Inside a round watch case, something must centre a smaller movement and keep it from rattling.

Datum: the dial's rear face and the watch's centre, with the chain at the top, seen from the front.

- The case's bore is 21.9 mm, widening slightly to the rear. A key 1.4 mm wide at the top stands in to 10.55 mm radius and reaches 1.2 mm behind the dial.
- The movement is barrel-shaped, 15.3 mm wide, 17.8 mm long and 3.2 mm deep.
- Its 0.9 mm stem leaves to the left, 1.1 mm behind the dial, and is in place before this part goes in from the rear.
- The 6.8 mm cell, centred 1 mm right and 5 mm up, is changed from behind, as is the stem's release.
- The back's flat floor is 4.5 mm behind the dial, give or take 0.1 mm. Movement and dial must stay pressed forward.
- 100,000 a year.

The floor's place varies by 0.1 mm either way, so a rigid ring would either rattle or jam. The spacer therefore has its own spring: a leaf 5 mm wide, moulded in one piece with it. The ring stops 0.2 mm short of the floor, and a nub on the leaf stands 0.35 mm proud, so the back bends the leaf 0.15 mm. That should press with about 1 N. The leaf thins from 0.8 to 0.5 mm toward its end, which keeps it clear of the movement.

Acetal springs well and moulds cleanly. The disc is 21.6 mm across, with a pocket 0.1 mm larger than the movement all round. Curved recesses beside the pocket even out the walls. A flat at the bottom keeps the gate's stub off the case.

The stem's slot is open toward the dial, so the spacer slides in over the stem. A groove at the top takes the key. A window round the leaf shows the cell and the stem's release.

CAD program (CadQuery, mm):

```python
"""Spacer."""

from math import acos, asin, cos, radians, sin, tan
import cadquery as cq

KEY_W, KEY_R, KEY_H = 1.4, 10.55, 1.6  # rib that keeps dial and spacer from turning
DIAL_Z = 0.6
MOVEMENT_W, MOVEMENT_L, MOVEMENT_D, MOVEMENT_END, MOVEMENT_H = 15.3, 17.8, 18.1, 7.1, 3.2
CELL_D = 6.8
CELL_AT = (1, 5)
STEM_D = 0.9
STEM_DROP = 1.1
BACK_T = 0.4
BACK_Z = -4.3
SPACER_R, SPACER_FLAT, SPACER_PLAY, SPACER_WINDOW_R, SPACER_ROUND = 10.8, 10.4, 0.1, 6.6, 0.3
CORING_R, CORING_W, CORING_ARC, CORING_STARTS = 9.25, 1, 30, (15, 135, 195, 315)
SPACER_GAP = 0.2  # to the back in the rear, and half of it to the dial in front
LEAF_W, LEAF_T, NUB_D, NUB_Y, LEAF_PRELOAD = 5, 0.8, 1.2, -0.7, 0.15  # the back bends this leaf, which holds the works forward
LEAF_END, LEAF_END_T, LEAF_TAPER = 0, 0.5, 5  # it thins toward its end, which stays clear of the movement when bent
SPACER_H = DIAL_Z - BACK_Z - BACK_T - SPACER_GAP


def lean(height, angle):
    return height * tan(radians(angle))


def polar(r, angle):
    return r * cos(angle), r * sin(angle)


def movement_outline(play=0, inset=0, z=0):
    """The barrel-shaped casing fit, narrow along the stem."""
    side_r, end_r, flat = MOVEMENT_W / 2 + play, MOVEMENT_D / 2 + play, MOVEMENT_L / 2 + play
    corner = acos(MOVEMENT_END / MOVEMENT_D)
    side = corner - acos(side_r / end_r)
    # the inset keeps the direction of the straight sides
    side_r, end_r, flat = side_r - inset, end_r - inset, flat - inset
    end_from, end_to = side + acos(side_r / end_r), asin(flat / end_r)
    x1, y1 = polar(side_r, side)
    x2, y2 = polar(end_r, end_from)
    xm, ym = polar(end_r, (end_from + end_to) / 2)
    x3, y3 = polar(end_r, end_to)
    return (
        cq.Workplane("XY", origin=(0, 0, z))
        .moveTo(x1, -y1)
        .threePointArc((side_r, 0), (x1, y1))
        .lineTo(x2, y2)
        .threePointArc((xm, ym), (x3, y3))
        .lineTo(-x3, y3)
        .threePointArc((-xm, ym), (-x2, y2))
        .lineTo(-x1, y1)
        .threePointArc((-side_r, 0), (-x1, -y1))
        .lineTo(-x2, -y2)
        .threePointArc((-xm, -ym), (-x3, -y3))
        .lineTo(x3, -y3)
        .threePointArc((xm, -ym), (x2, -y2))
        .close()
    )


def coring_outline(inset=0, z=0):
    """A slot along an arc that starts on the x axis."""
    half, arc = CORING_W / 2 - inset, radians(CORING_ARC)
    inner, outer = CORING_R - half, CORING_R + half
    x, y = polar(CORING_R, arc)
    return (
        cq.Workplane("XY", origin=(0, 0, z))
        .moveTo(outer, 0)
        .threePointArc(polar(outer, arc / 2), polar(outer, arc))
        .threePointArc((x - half * sin(arc), y + half * cos(arc)), polar(inner, arc))
        .threePointArc(polar(inner, arc / 2), (inner, 0))
        .threePointArc((CORING_R, -half), (outer, 0))
        .close()
    )


def pocket(top, bottom):
    """A drafted pocket with a rounded floor."""
    body = cq.Solid.makeLoft([top.val(), bottom.val()], True)
    return cq.Workplane(obj=body).faces("<Z").edges().fillet(SPACER_ROUND)


def spacer_disc():
    """z = 0 is the back of the dial."""
    disc = (
        cq.Workplane("XY", origin=(0, 0, -SPACER_GAP / 2))
        .circle(SPACER_R)
        .extrude(SPACER_GAP / 2 - SPACER_H, taper=2)
    )
    flat = (  # the flat keeps the gate's stub off the case
        cq.Workplane("YZ")
        .polyline([
            (-SPACER_FLAT, 0),
            (-SPACER_FLAT + lean(SPACER_H, 2), -SPACER_H),
            (-2 * SPACER_R, -SPACER_H),
            (-2 * SPACER_R, 0),
        ])
        .close()
        .extrude(SPACER_R, both=True)
    )
    return disc.cut(flat)


spacer = spacer_disc()

# the movement's pocket, and the coring beside it
draft = lean(MOVEMENT_H, 0.75)
spacer = spacer.cut(
    pocket(movement_outline(SPACER_PLAY), movement_outline(SPACER_PLAY, draft, -MOVEMENT_H))
)
coring = pocket(coring_outline(), coring_outline(draft, -MOVEMENT_H))
for start in CORING_STARTS:
    spacer = spacer.cut(coring.rotate((0, 0, 0), (0, 0, 1), start))

# room for the leaf to bend
relief = (
    cq.Workplane("XY")
    .circle(SPACER_WINDOW_R - 0.1)
    .extrude(LEAF_T - SPACER_H)
    .faces("<Z")
    .edges()
    .fillet(0.25)
)
spacer = spacer.cut(relief)

# window to the cell and the stem's release, round the leaf
leaf = (
    cq.Workplane("XY")
    .center(0, LEAF_END - SPACER_R / 2)
    .rect(LEAF_W, SPACER_R)
    .extrude(-SPACER_H)
    .edges("|Z")
    .fillet(1.5)
)
cell = cq.Workplane("XY").center(*CELL_AT).circle(CELL_D / 2 + 0.25).extrude(-SPACER_H)
window = (
    cq.Workplane("XY")
    .circle(SPACER_WINDOW_R)
    .extrude(-SPACER_H)
    .union(cell)
    .cut(leaf)
    .edges("|Z")
    .edges("<Y")
    .fillet(0.5)
)
spacer = spacer.cut(window)

# taper of the leaf
leaf_taper = (
    cq.Workplane("YZ", origin=(0, LEAF_END, -SPACER_H))
    .polyline([(-LEAF_TAPER, LEAF_T), (0, LEAF_END_T), (0, LEAF_T)])
    .close()
    .extrude(LEAF_W / 2, both=True)
)
spacer = spacer.cut(leaf_taper)

# slot for the stem
stem_slot = (
    cq.Workplane("XY")
    .center(-SPACER_R, 0)
    .rect(SPACER_R, STEM_D + 0.5)
    .extrude(-STEM_DROP - STEM_D, taper=3)
)
spacer = spacer.cut(stem_slot)

# groove for the key
key_groove = (
    cq.Workplane("XY", origin=(0, KEY_R + 0.8, 0))
    .placeSketch(cq.Sketch().rect(KEY_W + 0.3, 2).vertices().fillet(0.25))
    .extrude(-KEY_H, taper=1)
)
spacer = spacer.cut(key_groove)

# drawn unbent, so the nub stands in the back by the preload
nub = cq.Solid.makeCone(
    NUB_D / 2,
    NUB_D / 4,
    SPACER_GAP + LEAF_PRELOAD,
    pnt=cq.Vector(0, NUB_Y, -SPACER_H),
    dir=cq.Vector(0, 0, -1),
)
spacer = spacer.union(cq.Workplane(obj=nub))

result = spacer
```
